Each pad of a window cleaning robot is turned by a worm drive, and this part holds the drive together. Datum: the pad axis, at the height of the worm's axis. The worm lies along y at x = 41.06. Its 9 x 4 mm ball bearing sits at y = 19 to 23 and takes 64 N of thrust. The worm wheel is 77.5 mm across and 8 mm wide. The pad's shaft runs in two flanged bushes, 12 mm outside and 6 mm long under the flange. The motor's plate closes the case, with its front face at y = -36.3. Its two ears, 42.4 mm over their outer edges, lie at height 0, with screws at y = -42.3, 18.1 mm to each side of the worm. A lid closes the top at height 0. Chassis bosses end at -2.5 at (53.5, -2), (-22, 39) and (-33, -31). A chassis bore of about 17 mm on the pad axis, from -9.1 to -22.5, locates the case. Round that bore a 2 mm foam gasket, 18 to 30 mm across, lies on the duct cover at -9.1; the case's underside must squeeze it by 0.6 mm, to keep air from leaking into the duct. Yearly: 120,000.

Worm and wheel must keep their distance under load, so one stiff piece should hold shaft, bearing and motor. I use PA6-GF30, moulded with 1.6 mm walls.

The case ends at the worm's axis. Motor, worm and bearing then drop in from above as one unit, with the bearing in a half-round seat. The motor plate's ears lie on two ribbed shelves, between kerbs that leave 0.05 mm a side. That sets the worm's distance from the wheel without shims.

A drum surrounds the wheel with about 0.5 mm of room. Below it a nose, 17 mm across at its root, enters the chassis bore and holds the bushes, one from each end. Moulding alone wouldn't keep the two seats in line, so they are moulded at 11.4 mm and bored to 11.92 mm, a 0.08 mm press fit.

Three ears rest on the chassis bosses. Four posts take the lid's screws, and each has a 4.2 mm spigot that locates the lid.

The model, in build123d:

```python
"""Gear case. The origin lies on the pad's axis at the glass, 41.5 below the worm's axis; Z points to the lid."""

import functools
import math
from build123d import *

THIN_WALL = 1.6  # this case, and the duct cover under it
DRAFT = 1
SLOPE = math.tan(math.radians(DRAFT))
BIG_CLEAR = 3.3
SMALL_BOSS = 4.8
SMALL_PILOT = 1.75
FOAM, SQUEEZE = 2, 0.6  # gaskets
COVER_Z = 30.8
COVER_TOP = COVER_Z + THIN_WALL
MODULE = 0.7
TEETH = 108
WORM_PITCH_D = 6  # a slim worm has a steep lead, slides slowly and loses little
LEAD_ANGLE = math.degrees(math.asin(MODULE / WORM_PITCH_D))
LEAD = math.pi * MODULE / math.cos(math.radians(LEAD_ANGLE))
GEAR_PITCH_R = TEETH * LEAD / (2 * math.pi)
WORM_X = GEAR_PITCH_R + WORM_PITCH_D / 2
WORM_Z = 41.5
WORM_END = 25.5
BEARING_Y, BEARING = 19, (4, 9, 4)  # ball bearing 684
MOTOR_Y = -37.5
PLATE_T = 1.2
PLATE_HALF = 12.6
PLATE_EAR = (15, 21.2)
PLATE_EAR_L = 8
PLATE_EAR_BACK = 4.8
PLATE_SCREWS = [(WORM_X + side * sum(PLATE_EAR) / 2, MOTOR_Y - PLATE_EAR_BACK) for side in (-1, 1)]
MOUTH_Y = MOTOR_Y + PLATE_T + 0.2
BOX_Z = COVER_TOP + FOAM - SQUEEZE
BOX_FLOOR = BOX_Z + THIN_WALL
BOX_R, TROUGH = 39.3, 6.4
NOSE_D, NOSE_Z = 17, 22.1
BUSH = (8, 12, 8, 16, 2)  # flanged sintered bush: bore, outside, length, flange, its thickness
BUSH_SEAT = BUSH[1] - 0.08
FEET, FOOT_Z = [(53.5, -2), (-22, 39), (-33, -31)], WORM_Z - 2.5
LID_SCREWS = [(52.5, 14), (10, 43.8), (-41.3, 17.3), (0, -44.8)]


def section(points, plane=Plane.XZ):
    """A closed outline; a third number rounds that corner."""
    with BuildSketch(plane) as sketch:
        Polygon(*[p[:2] for p in points], align=None)
        for x, y, r in (p for p in points if len(p) == 3):
            fillet(sketch.vertices().sort_by_distance((x, y))[0], r)
    return sketch.sketch


def turned(points, arc=360):
    """An (r, z) outline revolved about Z."""
    with BuildPart() as part:
        revolve(section(points, Plane.XZ.rotated((0, 0, -arc / 2 if arc < 360 else 0))), Axis.Z, arc)
    return part.part


def rod(d, z0, z1):
    return turned([(0, z0), (d / 2, z0), (d / 2, z1), (0, z1)])


def post(d, root, tip):
    """A boss or core pin, d at its tip, drafted toward its root."""
    return turned([(0, root), (d / 2 + SLOPE * abs(tip - root), root), (d / 2, tip), (0, tip)])


def pilot(d, mouth, floor, taper=0.55):
    """A screw's pilot hole or a seat, d across at half its depth, with a lead-in."""
    lead, lean = math.copysign(0.4, floor - mouth), (abs(floor - mouth) - 0.4) / 2 * math.tan(math.radians(taper))
    return turned([(0, mouth), (d / 2 + 0.4, mouth), (d / 2 + lean, mouth + lead), (d / 2 - lean, floor), (0, floor)])


def prism(sketch, z0, z1, taper=0):
    """A plan outline from z0 to z1, narrowing by the taper."""
    with BuildPart() as part:
        root = Plane((0, 0, z0), z_dir=(0, 0, z1 - z0))
        extrude(sketch.moved(Pos(0, 0, z0)), abs(z1 - z0), dir=root.z_dir)
        if taper:
            draft(part.faces().filter_by(Axis.Z, reverse=True), root, taper)
    return part.part


def rounded(w, h, r=0):
    with BuildSketch() as sketch:
        RectangleRounded(w, h, r) if r else Rectangle(w, h)
    return sketch.sketch


def rib(a, b, t, root, tip):
    """A drafted rib from a to b in plan, t thick at its root."""
    along = Vector(b) - Vector(a)
    place = Location((Vector(a) + Vector(b)) / 2, (0, 0, math.degrees(math.atan2(along.Y, along.X))))
    return prism(place * rounded(along.length, t), root, tip, 0.7 if abs(tip - root) > 3 else 0)


def gear_box(grow, z):
    """The gear case's room from the split to z, grown by a wall: a drum for the wheel and a trough for the worm, which the motor's plate closes."""
    x, t, face = WORM_X, TROUGH + grow, MOUTH_Y if grow else MOUTH_Y - 3
    mouth, end = PLATE_HALF - 1.1 + grow, WORM_END + 1.5 + grow
    plan = [(x - mouth, face), (x + mouth, face), (x + mouth, MOUTH_Y + 3.5 + grow / 2), (x + t, MOUTH_Y + 10.5 + grow / 2), (x + t, end, 1 + grow), (x - t, end, 1 + grow), (x - t, 0), (x - mouth, 0)]
    if grow:
        plan[5:7] = [(x - mouth, end)]
    with BuildPart() as box:
        add(post(2 * (BOX_R + grow - SLOPE * abs(z - WORM_Z)), WORM_Z, z))
        add(prism(section(plan, Plane.XY), WORM_Z, z, DRAFT))
    return box.part


def gear_half(outer, inner, *fittings):
    """What case and lid share: walls and the seat of the worm's bearing."""
    with BuildPart() as half:
        add([gear_box(THIN_WALL, outer), *fittings])
        with BuildPart(mode=Mode.SUBTRACT):
            add(gear_box(0, inner))
            add(prism(Pos(WORM_X, BEARING_Y + BEARING[2] / 2) * rounded(2 * TROUGH + 2, BEARING[2] + 3.4), inner, WORM_Z, DRAFT), mode=Mode.SUBTRACT)
            add(post(2 * (BOX_R - SLOPE * abs(inner - WORM_Z)), WORM_Z, inner))
        with Locations((WORM_X, BEARING_Y + BEARING[2] / 2, WORM_Z)):
            Cylinder(BEARING[1] / 2, BEARING[2] + 0.2, rotation=(90, 0, 0), mode=Mode.SUBTRACT)
            Cylinder(BEARING[1] / 2 - 0.7, BEARING[2] + 5, rotation=(90, 0, 0), mode=Mode.SUBTRACT)
    return half.part


def motor_seat(side):
    """A webbed shelf for one ear of the motor's plate, with a kerb that sets the worm's distance from the wheel."""
    (x, y), inner, kerb = PLATE_SCREWS[side > 0], PLATE_EAR[0] - 0.2, PLATE_EAR[1] + 0.05
    back, front, outer, foot = MOTOR_Y - PLATE_EAR_L - 0.2, MOUTH_Y + 2.4, kerb + 1.2, BOX_Z + 0.5
    plan = [(inner, back, 1), (outer, back, 1), (outer, front, 1), (PLATE_HALF, front), (PLATE_HALF, MOUTH_Y + 0.2), (inner, MOUTH_Y + 0.2)]
    with BuildPart() as seat:
        add(prism(section([(WORM_X + side * p[0], *p[1:]) for p in plan[::side]], Plane.XY), WORM_Z, FOOT_Z))
        add(prism(Pos(WORM_X + side * (kerb + outer) / 2, y + 0.5) * rounded(outer - kerb, 5), WORM_Z, WORM_Z + PLATE_T))
        add(rib((x, y), (x, front - 0.5), 1.8, FOOT_Z, foot + 0.5))
        add(rib((WORM_X + side * (PLATE_HALF - 0.5), MOUTH_Y + 1.3), (x + side * 1.6, MOUTH_Y + 1.3), 1.9, FOOT_Z, foot + 0.3))
        with Locations((x, y)):
            add(post(SMALL_BOSS + 0.2, FOOT_Z, foot))
            add(pilot(SMALL_PILOT, WORM_Z, foot + 1.2), mode=Mode.SUBTRACT)
    return seat.part


def ear(point, width, z0, z1):
    """A lug from the gear case's wall out to a screw."""
    tip = Vector(point)
    way = Vector(1, 0) if tip.X > WORM_X else tip.normalized()
    root = Vector(WORM_X + TROUGH + 1, tip.Y) if tip.X > WORM_X else way * (BOX_R + 1)
    with BuildPart() as lug:
        with BuildSketch(Plane.XY.offset(z0)):
            with Locations(tip):
                Circle(width / 2)
            with Locations((tip + root) / 2):
                Rectangle((tip - root).length, width, rotation=math.degrees(math.atan2(way.Y, way.X)))
        extrude(amount=z1 - z0)
    return lug.part


def tie(point, t, root, tip):
    """A rib from the gear case's wall out to a boss."""
    start = (WORM_X + TROUGH + 1, point[1]) if point[0] > WORM_X else Vector(point).normalized() * (BOX_R + 1)
    return rib(start, point, t, root, tip)


def bush_seat(d, mouth, floor):
    """A press seat whose lead-in is moulded, and stays when the seat is bored."""
    r = BUSH[1] / 2 + 0.35
    return turned([(0, mouth), (r, mouth), (d / 2, mouth + math.copysign(r - d / 2, floor - mouth)), (d / 2, floor), (0, floor)])


@functools.cache
def make_gear_case(seat=BUSH_SEAT):
    with BuildPart() as case:
        add(gear_half(BOX_Z, BOX_FLOOR, motor_seat(-1), motor_seat(1)))
        add(post(NOSE_D - 2 * SLOPE * (BOX_Z - NOSE_Z), BOX_Z, NOSE_Z))
        middle = (NOSE_Z + BOX_FLOOR) / 2
        add(bush_seat(seat, NOSE_Z, middle), mode=Mode.SUBTRACT)
        add(bush_seat(seat, BOX_FLOOR, middle), mode=Mode.SUBTRACT)
        for foot in FEET:
            add(ear(foot, 7.4, FOOT_Z, WORM_Z))
        with Locations(*FEET):
            add(rod(BIG_CLEAR, FOOT_Z, WORM_Z), mode=Mode.SUBTRACT)
        for screw in LID_SCREWS:
            add(tie(screw, 2.4, WORM_Z, BOX_Z + 1))
        with Locations(*LID_SCREWS):
            add(post(SMALL_BOSS + 0.4, WORM_Z, BOX_Z + 0.5))
            add(rod(4.2, WORM_Z, WORM_Z + 0.8))  # spigot that locates the lid
            add(pilot(SMALL_PILOT, WORM_Z + 0.8, BOX_Z + 2), mode=Mode.SUBTRACT)
    return case.part


result = make_gear_case()
```
